A desk-mounted prosthetic arm hangs from a swivel that people turn by hand, up to 90° each way. It must stay where it is left. We need the piece that gives the drag, between two flat aluminium faces.

- A 12 mm stud runs through the middle.
- In the upper face, a groove for a stop pin begins at 25.3 mm radius. Keep out of it.
- The faces can stand up to 1.5 mm apart.
- A spring presses them together with 870 N.
- We want 4 to 5 Nm of drag from this piece.
- The arm and what it holds also try to tilt one face off the other, with up to 14 Nm.

It runs dry, indoors. We need 30 a year, one in each arm.

Drag and tilt both ask for a large radius. I take 49 mm outside, which stays 0.8 mm clear of the groove. The faces then tip only at 870 N x 24.5 mm = 21 Nm, against 14. The mean friction radius is 17 mm, so a coefficient of about 0.3 gives 4.5 Nm; that is to be tested on the first arms.

Phenolic laminate runs dry on aluminium without seizing, which a bare metal pair might not. The pressure is low, 870 N over 1,765 mm² or 0.5 MPa, so 1 mm of thickness is enough. The bore is 12.4 mm, so the washer floats on the stud and needs no fastening. It is a plain ring, milled from 1 mm sheet, with no tool to pay for. In sheet the plies lie flat; a slice this thin off a rod has them on edge, and can split along them.

The part in OpenSCAD (millimetres):

```openscad
// Friction washer.

$fn = 96;

WASHER_T = 1;
WASHER_D = 49;
STUD_D = 12;

eps = 0.01;

difference() {
    cylinder(d = WASHER_D, h = WASHER_T);
    translate([0, 0, -eps])
        cylinder(r = STUD_D / 2 + 0.2, h = WASHER_T + 2 * eps);
}
```
